Left half of a shelf model tractor's chassis. Datum: ground under the front axle; x rearward, z up, mm. Points are (x, z).

- Right half: closes on the middle plane; 2.9 thick and reachable at (8.5, 25.3) and (49.3, 20.3). Joined for good.
- Front beam: T-head 3.6×8×1.1, centred at x 0.6, underside z 20.1; neck 2×4.
- Rear axle: Ø2 at (55.3, 18); hubs 25.6 apart, 0.4 play.
- Stand post: Ø4.3, top at (41.8, 14.3), slotted lengthwise 1.3 wide, 1.4 deep; Ø2.2 screw enters 5.
- Bonnet: seat at z 28.5, 5.8 wide; Ø2.2 screw rises at x 13.5.
- Mudguards: seat x 51.5–60.1, z 26.2, 9.6 wide; Ø2.2 screw at x 54.5, 2.3 off middle, pulled by 49 N.
- Hitch tongue: 2.2×2.6, from z 17, through the rear at x 62; ends in a barb 4.8 wide at x 59.4–60.6.
- Ø1.1 pegs, 1.4 long, enter at (−4.3, 22.2), (31.6, 24.7), (38.1, 25.8).
- 30,000 yearly.

Zinc gives the tractor its weight, and die casting suits 30,000 a year. The half is pulled sideways and hollowed from the joint face, which leaves most walls 1 to 2 mm thick. The same face holds half of each pocket for beam and hitch, so closing the chassis traps both.

Two cast posts pass through the right half's 2.9 mm walls and are spread into 2.4 mm heads.

The boss for the stand's screw, 4.8 mm across and 4.4 mm high, lies wholly in this half, so the thread can't wedge the joint open. A key 1.2 mm wide under it enters the post's slot. The nose is also whole here, so the joint ends behind it.

The axle bears only in the last 3 mm of its housing, in a drilled 2.2 mm hole. The mudguard screw has about 4 mm of solid zinc for its 49 N. The price is metal up to 4.8 mm thick there and round the brake housing, where pores are likely.

The part in CadQuery (millimetres):

```python
"""Left chassis. It carries the whole nose, the keyed boss for the mounting screw and two rivet posts, as spread or as cast."""

from math import radians, tan
import cadquery as cq

DRAFT, CORE_DRAFT, RIB_DRAFT, CAST_R = 1.5, 2.5, 0.8, 0.4
PEG_HOLE = 1.4
SNUG = 0.05
PLAY = 0.1
PILOT_D = 1.9
CLEAR_D = 2.5
WHEELBASE = 55.3
REAR_TRACK = 33
REAR_R = 18
AXLE_HOLE = 2.2
BEARING_L = 3
END_PLAY = 0.4  # what is left when the shafts are pressed to the floors of their bores
REAR_HUB = 3.7
FRAME_Z, RAIL_Z, RAIL_X, RAIL_END, RAIL_HALF = 22.2, 18.6, 0.7, 27.4, 6.9
CLUTCH_Z, CASE_Z, COVER_Z, FLOOR_Z, TAIL_X, CASE_HALF = 24.7, 25, 25.8, 25.2, 62, 4.8
BOLSTER, BOLSTER_Z = [(-5.9, 0), (-5.4, -4.5), (-3.8, -6.1), (1, -6.5), (1, 0)], 19.1  # plan of the nose
ENGINE, ENGINE_HALF, CASE_DEPTH, TAIL_WALL = (6, 27, 21.5, 28.5), 2.9, 3, 1.2
BOLSTER_JOINT = -2.5, 2 * DRAFT  # offset and turn; the right half ends behind the nose
PLINTH = (51.5, 60.1, 22, 26.2)  # it stands in a pocket of the mudguards and takes their screws
SPINE = [  # side outline, half width, edge radius
    ([(RAIL_X, RAIL_Z), (RAIL_END, RAIL_Z), (RAIL_END, FRAME_Z), (RAIL_X, FRAME_Z)], RAIL_HALF, 0.2),  # rail
    ([(10, 15.9), (18.8, 15.5), (24.2, 20), (10, 20)], 3.7, 0.6),  # sump
    ([(25.5, 17.2), (38, 17.2), (38, CLUTCH_Z), (25.5, CLUTCH_Z)], 4.3, 0.7),  # clutch housing
    ([(35.6, 14.6), (43, 14.6), (45.5, 15.6), (50, 15.6), (52.5, 14), (TAIL_X, 14), (TAIL_X, CASE_Z), (35.6, CASE_Z)], CASE_HALF, 0.9),  # gearbox
    ([(34.6, 23), (44.8, 23), (44.8, COVER_Z), (34.6, COVER_Z)], 4, 0.6)]  # gearbox cover
PADS = [  # span, half width
    ((25.1, 27.2, 17.5, 21.9), 7.2), ((26.4, 27.3, 17.4, 22), 7.6),  # rail bracket and its flange
    ((19.9, 25, 19, 21.3), 7.6), ((18.6, 19.4, 19.2, 21.8), 7.4),  # step and catch
    ((35.9, 37, 15, 23), 5.2), ((38.3, 41.7, 15.7, 22.1), CASE_HALF + 0.3)]  # gearbox flange and side cover
STEP_RECESS, RAIL_BOSS, RAIL_BOSS_AT = (20.6, 24.3, 19.6, 20.7), (0.85, 0.6, 0.7), (18.4, 20.5)
BOLT_D, BOLT_H = 0.55, 0.25
RAIL_BOLTS = ((2.7, 20.2), 1.35, 1.2, 3, 2)  # middle, pitches, counts
RAIL_DIMPLES = ((7.4, 20.4), 2.8, 1.8, 2, 2)
BRACKET_BOLTS = ((25.8, 19.7), 1, 1.9, 1, 2)
COVER_BOLTS = ((40, 18.9), 2, 2.5, 2, 3)
FILLER_AT, FILLER_D = (40.1, -3.8), 1.4
BRAKE_AT, TRUMPET_Y = (49.3, 20.3), REAR_TRACK / 2 - REAR_HUB - END_PLAY / 2
BRAKE = [(4.4, 4.2, 5.4), (4.2, 3.7, 7.5)]  # flange and drum, as cones from the joint face
TRUMPET, TRUMPET_CORE = [(3.7, 3.5, 5.7), (3.2, 2, TRUMPET_Y)], (1.9, 1.3, TRUMPET_Y - BEARING_L)
TAKE_OFF_Z, TAKE_OFF_D, TAKE_OFF_L = 15.8, 1.8, 3  # power take-off
HOLLOWS = [  # side outline, depth from the joint face
    ([(3.6, 19.6), (11, 19.6), (11, 21.2), (3.6, 21.2)], 5.2),
    ([(16, 19.6), (26, 19.6), (26, 21.2), (16, 21.2)], 5.2),
    ([(28.4, 18.5), (37, 18.5), (37, 15.9), (42.6, 15.9), (45.6, 17.2), (45.6, 23.4), (28.4, 23.4)], CASE_DEPTH),
    ([(53, 15.2), (TAIL_X - TAIL_WALL, 15.2), (TAIL_X - TAIL_WALL, 23.7), (57, 23.7), (57, PLINTH[2]), (53, PLINTH[2])], 3.5)]
SUMP_X, SUMP_Z, SUMP_BOSS_D = 13.5, 14.5, 5.6
MOUNT_X, MOUNT_Z = 41.8, 14.3
MOUNT_D, MOUNT_H = 4.8, 4.4  # boss for the mounting screw
RIVETS = [(8.5, 25.3), BRAKE_AT]  # cast posts for the right half
RIVET_D, RIVET_HOLE, RIVET_TAIL, RIVET_HEAD_D, RIVET_HEAD_H, PUNCH_ROOM = 1.6, 1.8, 2.6, 2.4, 0.7, (2.2, 2.5, 5)
TEE = [((-0.4, 1.6, 18, 20.5), 2), ((-1.2, 2.4, 20.1, 21.2), 4)]  # span and half width of neck and head between the chassis halves
NOSE_X = -6.3
SEAM_X = 3
HOOD_Z = 38.9
GRILLE_PEG_X = -4.3
BOX_WALL = 1.2
CUSHION_X = 54.5
WELL_Z = PLINTH[3] + BOX_WALL
GUARD_SCREWS = [(CUSHION_X, side * 2.3) for side in (-1, 1)]  # one into each chassis half
COLUMN_FOOT = (31.6, 25.3)
GEAR_X = 38.1
HITCH_Z = 17
TONGUE_HALF = 1.1
TONGUE_H = 2.6
POST_D = 4.6
KEY_W, KEY_H = 1.2, 1.3  # the key under the boss stands in the post's slotted top


def span(x0, x1, z0, z1, grow=0):
    """The corners of a rectangle between its bounds."""
    return [(x0 - grow, z0 - grow), (x1 + grow, z0 - grow), (x1 + grow, z1 + grow), (x0 - grow, z1 + grow)]


def drafted(points, start, end, taper):
    """A prism between two depths from the joint face; its side outline shrinks with the draft."""
    foot = cq.Wire.makePolygon([(x, -start, z) for x, z in points], close=True)
    inset = abs(end - start) * tan(radians(taper))
    head = foot.offset2D(-inset, "intersection")[0].translate(cq.Vector(0, start - end, 0))
    return cq.Workplane(obj=cq.Solid.makeLoft([foot, head]))


def rod(start, end, d):
    """A round bar or hole between two points."""
    way = cq.Vector(*end) - cq.Vector(*start)
    return cq.Solid.makeCylinder(d / 2, way.Length, cq.Vector(*start), way)


def cone(at, depth, r0, r1, length):
    """A cone that runs to the left from a depth below the joint face."""
    return cq.Solid.makeCone(r0, r1, length, cq.Vector(at[0], -depth, at[1]), cq.Vector(0, -1, 0))


def bolts(face, middle, *grid):
    """A grid of bolt heads or dimples, half sunk in a side face."""
    return (
        cq.Workplane("XZ", origin=(middle[0], BOLT_H - face, middle[1]))
        .rarray(*grid)
        .circle(BOLT_D / 2)
        .extrude(2 * BOLT_H)
    )


def chassis_room():
    """The hollows of the left half, and its share of the holes and pockets on the joint face."""
    room = cq.Workplane(obj=cone((WHEELBASE, REAR_R), 0, *TRUMPET_CORE))
    for points, depth in HOLLOWS:
        room = room.union(drafted(points, 0, depth, CORE_DRAFT).edges("not >Y").fillet(CAST_R))
    room = room.union(rod((SUMP_X, 0, SUMP_Z), (SUMP_X, 0, ENGINE[3]), CLEAR_D))
    for x, top in ((COLUMN_FOOT[0], CLUTCH_Z), (GEAR_X, COVER_Z)):
        room = room.union(rod((x, 0, FRAME_Z), (x, 0, top + PLAY), PEG_HOLE))
    tongue = (TAIL_X - 2 * TAIL_WALL, TAIL_X, HITCH_Z, HITCH_Z + TONGUE_H), TONGUE_HALF
    for (bounds, half), gap in zip((*TEE, tongue), (PLAY, SNUG, PLAY)):
        room = room.union(drafted(span(*bounds, gap), half + PLAY, 0, -CORE_DRAFT))
    return room


def boss(x, z0, z1, d):
    """An upright screw boss on the joint face, with drafted ends."""
    bounds = span(x - d, x + d, z0, z1)
    return (
        drafted(bounds, 0, d, RIB_DRAFT)
        .union(drafted(bounds, 0, -d, RIB_DRAFT))
        .intersect(rod((x, 0, 0), (x, 0, HOOD_Z), d))
    )


def chassis_half():
    """What both halves share, drawn as the left one."""
    half = drafted(span(NOSE_X, SEAM_X, BOLSTER_Z, FRAME_Z), 0, RAIL_HALF, DRAFT)
    half = half.intersect(cq.Workplane("XY").polyline(BOLSTER).close().extrude(HOOD_Z))
    for points, width, radius in SPINE:
        half = half.union(drafted(points, 0, width, DRAFT).edges("not >Y").fillet(radius))
    for bounds, width in ((ENGINE, ENGINE_HALF), (PLINTH, CASE_HALF)):  # seats for bonnet and mudguards
        half = half.union(drafted(span(*bounds), 0, width, DRAFT))
    # the long edge between engine and rail, which ends at the clutch housing
    foot = ((ENGINE[0] + SPINE[2][0][0][0]) / 2, -ENGINE_HALF, FRAME_Z)
    half = half.edges(cq.selectors.NearestToPointSelector(foot)).fillet(CAST_R)
    for bounds, width in PADS:
        half = half.union(drafted(span(*bounds), 0, width, RIB_DRAFT))
    half = half.cut(
        cq.Workplane("XZ", origin=(0, -RAIL_HALF - BOLT_H, 0)).polyline(span(*STEP_RECESS)).close().extrude(1)
    )
    half = (
        half.union(cone(RAIL_BOSS_AT, RAIL_HALF, *RAIL_BOSS))
        .union(bolts(RAIL_HALF, *RAIL_BOLTS))
        .cut(bolts(RAIL_HALF, *RAIL_DIMPLES))
        .union(bolts(PADS[0][1], *BRACKET_BOLTS))
        .union(bolts(PADS[-1][1], *COVER_BOLTS))
        .union(rod((*FILLER_AT, FRAME_Z), (*FILLER_AT, FLOOR_Z + BOLT_H), FILLER_D))
    )
    for at, cones in ((BRAKE_AT, BRAKE), ((WHEELBASE, REAR_R), TRUMPET)):
        for sizes in cones:
            half = half.union(cone(at, 0, *sizes))
    return (
        half.cut(cone(BRAKE_AT, ENGINE_HALF, *PUNCH_ROOM))
        .union(boss(SUMP_X, SUMP_Z, RAIL_Z, SUMP_BOSS_D))
        .union(rod((TAIL_X - TAIL_WALL / 2, 0, TAKE_OFF_Z), (TAIL_X + TAKE_OFF_L, 0, TAKE_OFF_Z), TAKE_OFF_D))
        .cut(cq.Workplane("XZ").rect(200, 200).extrude(-10))  # all beyond the joint face
        .cut(chassis_room())
        .cut(rod((WHEELBASE, 0, REAR_R), (WHEELBASE, -TRUMPET_Y, REAR_R), AXLE_HOLE))
        .cut(rod((*GUARD_SCREWS[0], WELL_Z), (*GUARD_SCREWS[0], PLINTH[2] - 1), PILOT_D))
    )


def rivets(d, length, taper):
    """The shanks of the rivet posts, or their holes, from the joint face to the right."""
    shanks = cq.Workplane("XY")
    for x, z in RIVETS:
        shanks = shanks.add(
            cq.Solid.makeCone(
                d / 2, d / 2 - length * tan(radians(taper)), length, cq.Vector(x, 0, z), cq.Vector(0, 1, 0)
            )
        )
    return shanks.combine()


spread = True

half = chassis_half()
offset, turn = BOLSTER_JOINT
nose_room = (
    cq.Workplane("YZ").workplane(offset=offset).rect(100, 100).extrude(-10).rotate((0, 0, 0), (0, 0, 1), turn)
)
left = half.mirror("XZ").intersect(nose_room).union(half)

# web from the wall to the boss
web = span(MOUNT_X - MOUNT_D / 2, MOUNT_X + MOUNT_D / 2, MOUNT_Z + TAIL_WALL, MOUNT_Z + MOUNT_H, CAST_R / 2)
left = left.union(drafted(web, CASE_DEPTH, 0, CORE_DRAFT))
left = left.union(boss(MOUNT_X, MOUNT_Z, MOUNT_Z + MOUNT_H, MOUNT_D))

# key for the post
for x0, x1 in ((-POST_D / 2, -CLEAR_D / 2), (CLEAR_D / 2, POST_D / 2)):
    key = span(MOUNT_X + x0, MOUNT_X + x1, MOUNT_Z - KEY_H, MOUNT_Z + KEY_H)
    for end in (KEY_W / 2, -KEY_W / 2):
        left = left.union(drafted(key, 0, end, CORE_DRAFT))

left = left.cut(rod((MOUNT_X, 0, 0), (MOUNT_X, 0, MOUNT_Z + MOUNT_H + 1), PILOT_D))
left = left.cut(rod((GRILLE_PEG_X, 0, RAIL_Z), (GRILLE_PEG_X, 0, CLUTCH_Z), PEG_HOLE))
if spread:
    left = left.union(rivets(RIVET_HOLE, ENGINE_HALF, DRAFT))
    for x, z in RIVETS:
        left = left.union(rod((x, ENGINE_HALF, z), (x, ENGINE_HALF + RIVET_HEAD_H, z), RIVET_HEAD_D))
else:
    left = left.union(rivets(RIVET_D, ENGINE_HALF + RIVET_TAIL, RIB_DRAFT))

result = left
```
